This fitting joins a pump barrel to a grease line, and houses the check valve between them. Depths count from the barrel's outer face.

- **Barrel port:** M12 x 1.5 to ISO 6149, with a 13.8 mouth cone for an O-ring 9.3 x 2.2. Its floor begins at depth 14.5.
- **Check ball:** 5 mm, shut with its centre at depth 13.9 on a 3 mm passage. It must lift 1 and come back to its seat.
- **Spring:** 4.4 outside, 3.6 inside, 7.9 long when free. It bears on the ball at depth 12.1 and should be 6.6 long with the valve shut.
- **Line:** steel tube of 6 mm, with an ISO 8434-1 6S end: 24° cone and M14 x 1.5.

Grease comes in pulses at up to 40 MPa, or 44 if the line is blocked: its relief valve is set to 44 at most. The halls are dusty and unheated. A pump has twenty outlets and we build 300 pumps a year, so plan for 6,000.

Two standard ends set the outside, so the design work lies in fitting a valve into an M12 stud without weakening its neck. The fitting is turned at both ends from 17 mm hexagon bar in C45, and zinc-plated yellow against the damp of an unheated hall.

- **Nose:** 9.5 across, reaching 3 past the thread to depth 14, just short of the port's floor. Its 6.5 bore guides the ball with 0.75 all round. That ring has 13.5 mm² for the grease, against 7.1 in the 3 mm passage.
- **Spring pocket:** 5 across, ending at depth 5.5, which gives the spring its 6.6. It stops 2.3 before the stud narrows to its neck.
- **Neck:** 9.7 outside with only the 3 mm passage inside, or 66.8 mm². The pressure pulls with at most 44 × π/4 × 13.8² = 6.6 kN, so 98 MPa, which leaves room for tightening.
- **Hexagon:** it covers the 13.8 cone and bears on steel, so the O-ring is shut in.

CAD program (CadQuery, mm):

```python
"""Outlet fitting. z = 0 is the seat under its hexagon; the stud carries the O-ring on its neck, and holds the check ball and its spring."""

from math import cos, radians, tan
import cadquery as cq

FITTING_AF, FITTING_HEX_L, FITTING_L = 17, 7, 21
NUT_THREAD = 14
LINE_D = 6
NUT_NECK = 11.8, 3  # diameter and width
STUD_D = 12
STUD_L = 11
STUD_NECK_D, STUD_NECK_L, STUD_NECK_FILLET = 9.7, 2, 0.5
PASSAGE_D = 3
GUIDE_D, GUIDE_L, BALL_ROOM_D, BALL_ROOM_L = 9.5, 3, 6.5, 6  # a nose on the stud guides the ball
SPRING_POCKET_D, SPRING_POCKET_L = 5, 8.5  # from the nose's tip, short of the stud's neck
CONE_MOUTH_R, CONE_SLOPE, LINE_STOP, LINE_BORE = 4.05, tan(radians(12)), 7, LINE_D + 0.1  # 24 degree cone and tube stop of ISO 8434-1


def section(points):
    """Half section (r, z) of a round piece."""
    return cq.Workplane("XZ").polyline(points).close()


def rod(d, z0, z1):
    return cq.Workplane("XY").workplane(offset=z0).circle(d / 2).extrude(z1 - z0)


def hexagon(af, z0, z1):
    """Hexagon bar with its corners turned off at 30 degrees."""
    r, edge = 0.6 * af, 0.1 * af * tan(radians(30))
    bar = cq.Workplane("XY").workplane(offset=z0).polygon(6, af / cos(radians(30))).extrude(z1 - z0)
    return bar.intersect(
        section([(0, z0), (af / 2 - 0.1, z0), (r - 0.1, z0 + edge), (r - 0.1, z1 - edge), (af / 2 - 0.1, z1), (0, z1)]).revolve()
    )


stud, stud_neck, guide, thread, neck, line = STUD_D / 2, STUD_NECK_D / 2, GUIDE_D / 2, NUT_THREAD / 2, NUT_NECK[0] / 2, LINE_BORE / 2
tip, thread_from, stop = -STUD_L - GUIDE_L, FITTING_HEX_L + NUT_NECK[1], FITTING_L - LINE_STOP

body = (
    section([(0, tip), (guide - 0.3, tip), (guide, tip + 0.3), (guide, -STUD_L), (stud, stud - guide - STUD_L), (stud, stud_neck - stud - STUD_NECK_L),
             (stud_neck, -STUD_NECK_L), (stud_neck, 0), (neck, 0), (neck, thread_from),
             (thread, thread_from), (thread, FITTING_L - 1), (thread - 1, FITTING_L), (0, FITTING_L)])
    .revolve()
    .edges("%CIRCLE")
    .filter(lambda e: abs(e.radius() - stud_neck) < 1e-4)
    .fillet(STUD_NECK_FILLET)
)

passage = section([(0, tip), (PASSAGE_D / 2, tip), (PASSAGE_D / 2, stop), (line, stop),
                   (line, FITTING_L - (CONE_MOUTH_R - line) / CONE_SLOPE), (CONE_MOUTH_R, FITTING_L), (0, FITTING_L)]).revolve()

result = (
    body.union(hexagon(FITTING_AF, 0, FITTING_HEX_L))
    .cut(rod(BALL_ROOM_D, tip, tip + BALL_ROOM_L))
    .cut(rod(SPRING_POCKET_D, tip, tip + SPRING_POCKET_L))
    .cut(passage)
)
```
